The hollow lid of a thermal cycler needs a floor that closes it round the heated platens, holds a soft skirt and carries the hinges; 3,000 are wanted a year. From the skirt's centre (mm, y to the rear), the lid's lower edge spans x ±115 and y −94 to 122 with 5 mm corners and has M3 threads at (±107, −73, 48 and 107) and (0, −81); the skirt snaps into an opening of 187 × 145 with 6.5 mm corners, and two hinge leaves inside the lid have M4 threads at (±73, 92 and 112). Fixed hinge mounts fill x ±63 and y 99 to 123 while the lid swings 90° about an axis at y 111, 17 mm above its lower edge, the instrument's deck lies 7 mm below the lid's edge, each leaf brings up to 180 N and 2,500 N mm, friction hinges must hold the lid's weight at any angle, and it is wiped with alcohol.

This floor joins cover, skirt and hinges in one flat piece, so it is laser-cut from sheet and then countersunk. Aluminium 5052 keeps it at about 143 g; in steel it would weigh 420 g, which the friction hinges would have to hold as well. The cleaning alcohol does not attack 5052; anodising hardens the wiped face against scratches.

The outline follows the lid's edge, 230 × 216 mm. The skirt's opening leaves a border 21.5 mm wide at the front and sides, with room for the screws.

At the rear a notch, 128 mm wide and 37 mm deep, lets the lid swing round the hinge mounts with 1 mm to spare on each side. A bridge of 12.5 mm remains between notch and skirt, so the frame stays closed.

Seven M3 screws hold the plate to the cover and four M4 screws hold the hinge leaves. All are countersunk from below, which leaves a smooth face to wipe. The M4 heads are 2.5 mm high, and the 3 mm sheet takes them in fully.

The model, in FreeCAD:

```python
"""Under plate."""

import FreeCAD as App
import Part
from FreeCAD import Vector

MOUNT_X = (38, 63)
LID_X = 115
LID_Y = (-94, 122)
LID_R = 5
UNDER_T = 3
RIB_SCREWS, FRONT_RIB = [(x, y) for x in (-107, 107) for y in (-73, 48, 107)], (0, -81)
LID_SCREWS = [*RIB_SCREWS, FRONT_RIB]
LEAF_AT = (73, 102)
LEAF_SCREWS = (-10, 10)
SKIRT = (182, 140)
SKIRT_T = 2.5
SIDES = (-1, 1)


def grown(size, by):
    return [v + 2 * by for v in size]


def clearance(d):
    return {3: 3.4, 4: 4.5, 5: 5.5}[d]


def pad(size, r, height, centre=(0, 0)):
    """A plate with round corners, centred in x and y, that stands on z = 0."""
    corner = Vector(centre[0] - size[0] / 2, centre[1] - size[1] / 2, 0)
    box = Part.makeBox(size[0], size[1], height, corner)
    upright = [e for e in box.Edges if e.BoundBox.ZLength > height / 2]
    return box.makeFillet(r, upright)


def countersunk(d, height, spots):
    """Holes for ISO 10642 screws, whose heads lie at z = 0."""
    tools = []
    for x, y in spots:
        at = Vector(x, y, 0)
        tools.append(Part.makeCylinder(clearance(d) / 2, height, at))
        # 45 degree flank: the radius shrinks by the depth
        tools.append(Part.makeCone(1.12 * d, 1.12 * d - 0.6 * d, 0.6 * d, at))
    return tools


LID_SIZE = (2 * LID_X, LID_Y[1] - LID_Y[0])
LID_CENTRE = (0, sum(LID_Y) / 2)
NOTCH_HALF = MOUNT_X[1] + 1
LEAF_HOLES = [(s * LEAF_AT[0], LEAF_AT[1] + y) for s in SIDES for y in LEAF_SCREWS]

plate = pad(LID_SIZE, LID_R, UNDER_T, LID_CENTRE)
plate = plate.cut(pad(grown(SKIRT, SKIRT_T), 6.5, UNDER_T))
plate = plate.cut(pad((2 * NOTCH_HALF, 80), 2, UNDER_T, (0, LID_Y[1] + 3)))
for tool in countersunk(3, UNDER_T, LID_SCREWS) + countersunk(4, UNDER_T, LEAF_HOLES):
    plate = plate.cut(tool)

result = plate.removeSplitter()
Part.show(result)
```
